Each axis of a telescope mount turns in a thin ball bearing, 203.2 mm outside, and this part keeps the bearing's outer ring in its seat against an outward pull of 0.8 kN. With the bearing's front face as datum, the aluminium case round it offers a land from 204.3 to 222 mm diameter, 0.15 mm lower and solid for 24 mm; the inner ring, which turns, is 188 mm across, and a wheel turns 5.3 mm in front. Two go into every mount, 240 a year, and they work between -20 and +35 °C.

Only 5.3 mm is free in front, so this is a flat ring 4 mm thick with countersunk screws, which leaves 1.3 mm to the wheel. The 196 mm bore covers 3.6 mm of the outer ring and stays 4 mm clear of the inner one.

The bearing stands 0.15 mm proud of the land, so the screws spring the ring down and nip it. Even pressure counts more than strength: 0.8 kN over 16 screws is 50 N each. Sixteen M4 screws stand 42 mm apart on a 213 mm circle, near the middle of the land, with about 2.5 mm of case on either side of the threads.

Laser-cut 6061-T6 sheet is flat enough for a part that bends to its seat. The holes are drilled and countersunk in a jig. The outside is 224 mm, just past the land.

CAD program (build123d, mm):

```python
"""Bearing ring."""

from math import cos, radians, sin
from build123d import *

LEAD_IN = 0.5
CLEARANCE = {3: 3.4, 4: 4.5, 5: 5.5, 6: 6.6, 8: 9, 10: 11, 16: 18}
SUNK_HEAD = 2.24  # ISO 10642, in diameters
RING_D = 224
RING_BORE = 196
RING_T = 4
RING_SCREW_R = 106.5


def polar(r, angle, centre=(0, 0)):
    return centre[0] + r * cos(radians(angle)), centre[1] + r * sin(radians(angle))


def circle_of(r, count, start=0):
    return [polar(r, start + 360 * k / count) for k in range(count)]


RING_SCREWS = circle_of(RING_SCREW_R, 16, 11.25)
Z = Vector(0, 0, 1)
BELOW = (Align.CENTER, Align.CENTER, Align.MAX)


def facing(spots, out):
    """A place at each point, with z along out."""
    return [Plane(origin=p, z_dir=out).location for p in spots]


def level(spots, z):
    return [(x, y, z) for x, y in spots]


def drill(spots, out, d, depth):
    with Locations(*facing(spots, out)):
        Cylinder(d / 2, depth, align=BELOW, mode=Mode.SUBTRACT)


def bevel(spots, out, d, size=LEAD_IN):
    with Locations(*facing(spots, out)):
        Cone(d / 2, d / 2 + size, size, align=BELOW, mode=Mode.SUBTRACT)


def countersink(spots, out, d, depth):
    drill(spots, out, CLEARANCE[d], depth)
    bevel(spots, out, CLEARANCE[d], (SUNK_HEAD * d - CLEARANCE[d]) / 2)


def outline(points, plane=Plane.XY):
    """A polygon; a third number rounds that corner."""
    with BuildSketch() as sketch:
        with BuildLine():
            Polyline(*[p[:2] for p in points], close=True)
        make_face()
        for p in points:
            if len(p) > 2:
                fillet(sketch.vertices().sort_by_distance((p[0], p[1], 0))[0], p[2])
    return plane * sketch.sketch


def half_section(points):
    """Half of a turned piece as (diameter, z); a third number chamfers that corner."""
    flat = [Vector(p[0] / 2, p[1]) for p in points]
    cut = []
    for k, p in enumerate(points):
        ways = (flat[k - 1] - flat[k], flat[(k + 1) % len(flat)] - flat[k])
        cut += [flat[k] + w.normalized() * p[2] for w in ways] if len(p) > 2 else [flat[k]]
    return outline([(p.X, p.Y) for p in cut], Plane.XZ)


def turn(points, mode=Mode.ADD):
    revolve(half_section(points), Axis.Z, mode=mode)


with BuildPart() as ring:
    turn([(RING_BORE, 0), (RING_D, 0), (RING_D, RING_T), (RING_BORE, RING_T)])
    countersink(level(RING_SCREWS, RING_T), Z, 4, RING_T)

result = ring.part
```
